Design the load-bearing shell of a braked artificial knee. It holds the knee axis at the top, a damper inside and the shank's clamp below. Datum: knee axis and mid-plane, z up.
- Two bearing carriers seat from inside on flats at 30 mm each side of the mid-plane. Each has a 20 mm spigot on the axis and a key 6 mm wide and 2 mm high, from z = -21 to -36, 2.5 mm in front of the axis.
- The damper's lower pivot lies at z = -172, in a 14 mm bush carrier each side, whose 16 mm head seats from outside at 25.3 mm from the mid-plane. The damper pushes with 7.6 kN, is up to 47 mm wide over its cable clips and swings rearward.
- The shank clamp has a 37 mm spigot, 13 mm long, entering from z = -208, with four M6 screws on a 19 mm square.
- The stops put 150 N m into the two keys.
- A 38 mm wide circuit board and a cell stand behind the front wall.
- A teardrop cap covers each end of the axis, seated at 34.2 mm from the mid-plane: 25.6 mm across, with a tail that reaches 22.9 mm forward and droops 6°. The angle sensor's lead passes a 5 mm hole under the lateral cap's tail; the shank's lead passes the middle of the floor in a seal for an 8 mm hole.
- At most 80 mm wide and 100 mm deep. Splashes must drain.
- 3,000 a year. No labour for fibre lay-up.

The frame is a deep, thin cup with strong cheeks. Milled from solid it would start as a block of about 4 kg, nearly all of it chips. I have it forged hollow in 7075-T6: a punch drives a short billet up the die's wall and leaves a seamless shell. The punch needs at least 1° of draft, so the inside widens upward. The walls are mostly about 2.5 mm thick at the front and 5 mm at the cheeks.

Only functional places are machined, mainly both ends, the beds at 30 mm, the keyways, the bores and the rear opening, through which the damper swings out. Boring both pivots in line keeps the damper from binding. At the lower pivot each side bears 3,800 / (14 x 3.4) = 80 MPa.

The floor keeps 6 mm over the clamp's spigot for the four screw heads. A 4 mm hole just above it drains water through the medial wall.

The model, in CadQuery:

```python
"""Shin frame."""

import math
import cadquery as cq

PIVOT_DROP = 172  # knee axis to the damper's lower pivot
GLUE = 0.1


def square(side):
    return [(u * side / 2, v * side / 2) for u, v in ((1, 1), (-1, 1), (-1, -1), (1, -1))]


FRAME_TOP, FRAME_FLOOR, FRAME_BOTTOM, FLOOR_FILLET = 16, -189, -208, 2.5
SHIN_ROWS = [(FRAME_BOTTOM, -22, 22, 22, 2), (-194, -22.5, 24, 23.5, 2.1), (-172, -24, 29, 26.5, 2.5), (-150, -25, 35, 28.8, 2.7), (-125, -27, 40, 30.3, 2.8),
             (-100, -29, 42, 31, 2.9), (-80, -30.5, 42.5, 31.5, 3), (-60, -33, 43, 32.3, 3), (-40, -38, 43.5, 33.8, 3.1), (-20, -43, 44, 34.7, 3.2),
             (0, -44.2, 44.5, 35, 3.2), (FRAME_TOP, -43.3, 44.5, 35, 3.2)]
SHIN_CORE_ROWS = [(FRAME_FLOOR, -20.3, 22.2, 20.7, 2.35), (-172, -21.5, 26.4, 21.9, 2.5), (-150, -22.5, 32.4, 25.6, 2.7), (-125, -24.5, 37.5, 27.1, 2.9),
                  (-100, -26.5, 39.3, 27.75, 3.05), (-80, -28, 40, 28.15, 3.2), (-60, -30.5, 40.5, 28.55, 3.35), (-40, -35.8, 41, 28.95, 3.55), (-20, -40.15, 41.5, 29.35, 3.7),
                  (0, -40.6, 41.9, 29.75, 3.7), (FRAME_TOP + 1, -40.95, 42.3, 30.1, 3.7)]  # the punch has 1 degree of draft at least, and leaves walls of about 2.5 at the front and 5 at the cheeks
CHEEK_R, CHEEK_END = FRAME_TOP, -35  # the cheek's round runs this many degrees under level
REAR_OPENING = [(8, -27), (8, -41), (11.5, -52), (19, -64), (28, -76.5), (37, -89), (41.5, -98), (44.5, -110)]
FLOOR_DRAIN_D, FLOOR_DRAIN_Z, LEAD_SEAL = 4, FRAME_FLOOR + 2.2, (8, 1.8, 7)  # water leaves by the medial wall; the pylon's lead passes the floor in a seal
CAP_SEAT_Y, PIVOT_SEAT_Y = 34.2, 20.6
CAP_R, CAP_TAIL, CAP_TIP_R, CAP_ROOT, CAP_BLEND, CAP_DROOP = 12.8, 19.3, 3.6, 7, 12, 6
CAP_PLAY = 0.1
CAP_BOSS_Y, CAP_BOSS_R, CAP_BOSS_TIP_R, CAP_BOSS_DEPTH, CAP_BOSS_FLARE = 35.4, 14, 5.5, 4, 1.25  # the raised flat round the cap
LEAD_HOLE_D, LEAD_HOLE_AT = 5, 18.2  # under the lateral cap's tail; the angle lead's plug passes it
INSERT_Y = 24
INSERT_THICK = 6
INSERT_SPIGOT_D = 20
INSERT_FRONT = -21.5
KEY_X, KEY_TOP, KEY_BOTTOM, KEY_WIDTH, KEY_HEIGHT, KEY_CUTTER = -2.5, -21, -36, 6, 2, 25  # a key on each insert passes the stops' moment to its cheek
BED_Y, BED_REAR, BED_BOTTOM, BED_CUTTER, BED_BLEND = INSERT_Y + INSERT_THICK, 16, -43, 12, 5  # the flat in each cheek; the head between them keeps both inserts home on it
PIVOT_INSERT_D = 14
PIVOT_HEAD_D = 16
PIVOT_SHOULDER = 4.7
SPIGOT_D = 37
SPIGOT_LENGTH = 13
COLLAR_SQUARE = 19
COLLAR_SCREW_CLEAR = 6.4
SIDES = (-1, 1)  # lateral, medial


def polar(radius, angle):
    return radius * math.cos(math.radians(angle)), radius * math.sin(math.radians(angle))


def even(rows, count):
    """Rows at even steps, on curves that pass through the given ones and never overshoot them."""
    steps = [math.hypot(b[0] - a[0], max(abs(v - u) for u, v in zip(a[1:4], b[1:4]))) for a, b in zip(rows, rows[1:])]
    rates = [[(v - u) / h for u, v in zip(a, b)] for a, b, h in zip(rows, rows[1:], steps)]
    slopes = [rates[0], *([2 * p * q / (p + q) if p * q > 0 else 0 for p, q in zip(a, b)] for a, b in zip(rates, rates[1:])), rates[-1]]
    starts, out = [0], []
    for step in steps:
        starts.append(starts[-1] + step)
    for run in (i * starts[-1] / (count - 1) for i in range(count)):
        k = max(n for n in range(len(steps)) if starts[n] <= run)
        t, h = (run - starts[k]) / steps[k], steps[k]
        out.append(tuple((1 + 2 * t) * (1 - t) ** 2 * a + t * (1 - t) ** 2 * h * p + t * t * (3 - 2 * t) * b + t * t * (t - 1) * h * q
                         for a, b, p, q in zip(rows[k], rows[k + 1], slopes[k], slopes[k + 1])))
    return out


def row_points(z, front, rear, half, fullness):
    ways = [polar(1, 10 * k + 20) for k in range(36)]
    spots = [(c / (size := (abs(c) ** fullness + abs(s) ** fullness) ** (1 / fullness)), s / size) for c, s in ways]
    return [cq.Vector((front + rear) / 2 + u * (rear - front) / 2, v * half, z) for u, v in spots]


def sections(rows):
    """One level wire for each row, to loft through."""
    rings = [row_points(*row) for row in rows]
    return [cq.Wire.assembleEdges([cq.Edge.makeSpline(points, periodic=True, parameters=list(range(len(points) + 1)))]) for points in rings]


def bore(d, start, way, depth):
    """The cutter for a hole from a point along a direction."""
    return cq.Workplane(cq.Plane(origin=start, normal=way)).circle(d / 2).extrude(depth)


def side_plane(side, y, angle=0):
    """On one side of the knee, looking outward, with its x at that angle above rearward."""
    x, z = polar(1, angle)
    return cq.Plane(origin=(0, side * y, 0), xDir=(x, 0, z), normal=(0, side, 0))


def cap_plane(side):
    return side_plane(side, CAP_SEAT_Y, 180 + CAP_DROOP)


SHIN_OUTSIDE, SHIN_INSIDE = even(SHIN_ROWS, 32), even(SHIN_CORE_ROWS, 32)


def rear_opening():
    """Side view of the frame's open back."""
    cheek_start, cheek_end, last = (0, CHEEK_R + 0.2), polar(CHEEK_R, CHEEK_END), REAR_OPENING[-1]
    dx, dy = cheek_end[0] - cheek_start[0], cheek_end[1] - cheek_start[1]
    heading = math.atan2(dy, dx) - math.asin(math.hypot(dx, dy) / 2 / CHEEK_R)  # of the cheek's round at its end
    return (
        cq.Workplane("XZ")
        .moveTo(*cheek_start)
        .radiusArc(cheek_end, CHEEK_R)
        .spline(REAR_OPENING, tangents=[(math.cos(heading), math.sin(heading)), (1, -5)], includeCurrent=True)
        .lineTo(60, last[1])
        .lineTo(60, 2 * FRAME_TOP)
        .lineTo(-10, 2 * FRAME_TOP)
        .lineTo(-10, CHEEK_R + 0.2)
        .close()
    )


def teardrop(plane, play=0.0):
    radius, tip_r, root, blend = CAP_R + play, CAP_TIP_R + play, CAP_ROOT + play, CAP_BLEND - play
    flare = math.degrees(math.asin((CAP_ROOT - CAP_TIP_R) / CAP_TAIL))
    u, v = polar(1, 90 - flare)  # square to the upper flank
    along = math.sqrt((radius + blend) ** 2 - (root + blend) ** 2)
    x, y = (root + blend) * u + along * v, (root + blend) * v - along * u  # centre of the upper blend
    neck = x * radius / (radius + blend), y * radius / (radius + blend)
    flank = x - blend * u, y - blend * v
    tip = CAP_TAIL + tip_r * u, tip_r * v
    return (
        cq.Workplane(plane)
        .moveTo(*neck)
        .threePointArc((-radius, 0), (neck[0], -neck[1]))
        .radiusArc((flank[0], -flank[1]), blend)
        .lineTo(tip[0], -tip[1])
        .threePointArc((CAP_TAIL + tip_r, 0), tip)
        .lineTo(*flank)
        .radiusArc(neck, blend)
        .close()
    )


def shin_core():
    return cq.Workplane(cq.Solid.makeLoft(sections(SHIN_INSIDE))).faces("<Z").edges().fillet(FLOOR_FILLET)


def shin_hollow():
    return (
        cq.Workplane("XY", origin=(0, 0, BED_BOTTOM))
        .pushPoints([((INSERT_FRONT + BED_REAR) / 2, side * (BED_Y - BED_CUTTER / 2)) for side in SIDES])
        .slot2D(BED_REAR - INSERT_FRONT + BED_CUTTER, BED_CUTTER)
        .extrude(FRAME_TOP + 2 - BED_BOTTOM)
        .faces("<Z").edges().fillet(BED_BLEND)
        .union(shin_core())
    )


def cap_boss_outline(plane, root, tip):
    flank = 90 - math.degrees(math.asin((root - tip) / CAP_TAIL))
    (x0, y0), (x1, y1) = polar(root, flank), polar(tip, flank)
    return (
        cq.Workplane(plane)
        .moveTo(x0, y0)
        .threePointArc((-root, 0), (x0, -y0))
        .lineTo(CAP_TAIL + x1, -y1)
        .threePointArc((CAP_TAIL + tip, 0), (CAP_TAIL + x1, y1))
        .close()
        .val()
    )


def cap_boss(side):
    outlines = [cap_boss_outline(side_plane(side, CAP_BOSS_Y - depth, 180 + CAP_DROOP), CAP_BOSS_R + depth * CAP_BOSS_FLARE, CAP_BOSS_TIP_R + depth * CAP_BOSS_FLARE)
                for depth in (0, CAP_BOSS_DEPTH)]
    return cq.Workplane(cq.Solid.makeLoft(outlines, True))


up, cutter_y = (0, 0, 1), BED_Y + KEY_HEIGHT - KEY_CUTTER / 2
frame = cq.Workplane(cq.Solid.makeLoft(sections(SHIN_OUTSIDE)))
for side in SIDES:
    frame = frame.union(cap_boss(side))
above = cq.Workplane("XY", origin=(0, 0, FRAME_TOP)).box(120, 120, 20, centered=(True, True, False))
frame = frame.cut(above).cut(shin_hollow()).cut(rear_opening().extrude(50, both=True))

frame = frame.cut(bore(SPIGOT_D + GLUE, (0, 0, FRAME_BOTTOM), up, SPIGOT_LENGTH))
for d, spot in ((LEAD_SEAL[0], (0, 0)), *((COLLAR_SCREW_CLEAR, spot) for spot in square(COLLAR_SQUARE))):
    frame = frame.cut(bore(d, (*spot, FRAME_BOTTOM), up, FRAME_FLOOR + 1 - FRAME_BOTTOM))
frame = frame.cut(bore(FLOOR_DRAIN_D, (0, 0, FLOOR_DRAIN_Z), (0, 1, 0), CAP_SEAT_Y))
frame = frame.cut(cq.Workplane(cap_plane(-1)).moveTo(LEAD_HOLE_AT, 0).circle(LEAD_HOLE_D / 2).extrude(-8))

for side in SIDES:
    outward = (0, side, 0)
    frame = (
        frame.cut(teardrop(cap_plane(side), CAP_PLAY).extrude(3))
        .cut(bore(INSERT_SPIGOT_D, (0, side * CAP_SEAT_Y, 0), (0, -side, 0), 8))
        .cut(bore(PIVOT_INSERT_D, (0, 0, -PIVOT_DROP), outward, CAP_SEAT_Y))
        .cut(bore(PIVOT_HEAD_D, (0, side * (PIVOT_SEAT_Y + PIVOT_SHOULDER), -PIVOT_DROP), outward, 5))
    )

keys = (
    cq.Workplane("YZ", origin=(KEY_X, 0, 0))
    .pushPoints([(side * cutter_y, (KEY_TOP + KEY_BOTTOM) / 2) for side in SIDES])
    .slot2D(KEY_TOP - KEY_BOTTOM + KEY_CUTTER, KEY_CUTTER, 90)
    .extrude(KEY_WIDTH / 2, both=True)
)
result = frame.cut(keys)
```
